- Top cover of a tug that drives under carts. It carries no cart load, but must lift off for service.
- Datum: the vehicle's centre; x to the left, y to the rear, z from the floor.
- Frame: top at z = 227, 395.2 wide over its outer plates; M3 threads in both sides at y = 0 and ±552, z = 213.
- Side panels: top edge at z = 198, outer faces at x = ±200. Nose and tail begin at y = ±601.
- Carts: underside at z = 250.
- Two 30 mm tow pins rise at (-55, -258) and (55, 258).
- A light sensor looks up at (-156, 0).
- Four cups with folding lifting rings, inside 80 x 40 with 8 mm corners, sit under the sheet at x = ±126, y = ±312.
- Dust and knocks. 120 a year.

A cover that is lifted by its four cups should be one stiff piece. It is 3 mm DC01, laser-cut, with both long edges bent down; that weighs about 12.5 kg. The top lies at z = 230, 20 mm under the carts.

The skirts are 31 mm deep and end at z = 199, 1 mm above the side panels. Inside they measure 396 mm, so the deck slips over the welded frame with 0.4 mm a side. Three countersunk M3 holes in each skirt keep the screws flush.

The pin holes are 45 mm, which leaves 7.5 mm round each pin for the frame's and the deck's errors. The sensor looks through a 13 mm hole.

Each recess is cut to the cup's inner outline, so the folded ring lies below the surface. The sheet ends at y = ±600, 1 mm from nose and tail.

CAD program (build123d, mm):

```python
"""Deck."""

from build123d import *

CLEAR = {3: 3.4, 4: 4.5, 5: 5.5, 6: 6.6, 8: 9, 10: 11}
SUNK_HEAD = 2.24  # head of an ISO 10642 screw, in thread diameters
HALF_WIDTH = 200
HALF_DECK = 600
HEIGHT = 230
SKIN = 2
SKIN_BEND = 2
DECK_T = 3
DECK_SKIRT_Z = 199
SIDE_SCREW_Y = (200, 552)
DECK_SCREW_Y, DECK_SCREW_Z = (SIDE_SCREW_Y[1], 0, -SIDE_SCREW_Y[1]), 213
PIN_AT = (-55, -258)
PIN_HOLE = 45
CART_SENSOR_AT = (-156, 0)
CART_SENSOR_HOLE = 13
RECESS_AT = (126, 312)
RECESS = (80, 40, 8)  # length, width, corner radius
FRAME_HALF = HALF_WIDTH - SKIN
HIGH = (Align.CENTER, Align.CENTER, Align.MAX)
SIDES = (1, -1)


def inset(points, by, closed=False):
    """The line through the points, moved to its left."""
    spots = [Vector(p) for p in points]
    ways = [(b - a).normalized() for a, b in zip(spots, spots[1:] + spots[:closed])]
    lefts = [Vector(-w.Y, w.X) for w in ways]
    pairs = zip(lefts[-1:] + lefts, lefts) if closed else zip(lefts[:1] + lefts, lefts + lefts[-1:])
    return [tuple(p + (a + b) * (by / (1 + a.dot(b))))[:2] for p, (a, b) in zip(spots, pairs)]


def bent_section(points, t, r):
    """Sheet t thick on the left of the line through the points, bent at the inner radius r."""
    other = inset(points, t)
    with BuildSketch() as section:
        Polygon(*points, *other[::-1], align=None)
        for k in range(1, len(points) - 1):
            a, b, c = (Vector(p) for p in points[k - 1:k + 2])
            radii = (r + t, r) if (b - a).cross(c - b).Z > 0 else (r, r + t)
            for corner, radius in zip((points[k], other[k]), radii):
                fillet(section.vertices().sort_by_distance(Vector(corner))[0], radius)
    return section.sketch


def circles(points, d, mode=Mode.SUBTRACT):
    """Round holes in the sketch that is being drawn."""
    with Locations(*points):
        Circle(d / 2, mode=mode)


def countersinks(plane, points, d, depth):
    """Holes for ISO 10642 screws."""
    with Locations(*[plane.location * Location(p) for p in points]):
        Cylinder(CLEAR[d] / 2, depth, align=HIGH, mode=Mode.SUBTRACT)
        Cone(CLEAR[d] / 2, SUNK_HEAD * d / 2, (SUNK_HEAD * d - CLEAR[d]) / 2, align=HIGH, mode=Mode.SUBTRACT)


half = FRAME_HALF + DECK_T
with BuildPart() as deck:
    with BuildSketch(Plane.XZ):
        add(bent_section([(half, DECK_SKIRT_Z), (half, HEIGHT), (-half, HEIGHT), (-half, DECK_SKIRT_Z)], DECK_T, SKIN_BEND))
    extrude(amount=HALF_DECK, both=True)
    with BuildSketch(Plane.XY.offset(HEIGHT)):
        with GridLocations(2 * RECESS_AT[0], 2 * RECESS_AT[1], 2, 2):
            RectangleRounded(*RECESS)
        circles([(s * PIN_AT[0], s * PIN_AT[1]) for s in SIDES], PIN_HOLE, Mode.ADD)
        circles([CART_SENSOR_AT], CART_SENSOR_HOLE, Mode.ADD)
    extrude(amount=-DECK_T, mode=Mode.SUBTRACT)
    for s in SIDES:
        countersinks(Plane((s * half, 0, 0), (0, s, 0), (s, 0, 0)), [(y, DECK_SCREW_Z) for y in DECK_SCREW_Y], 3, DECK_T)

result = deck.part
```
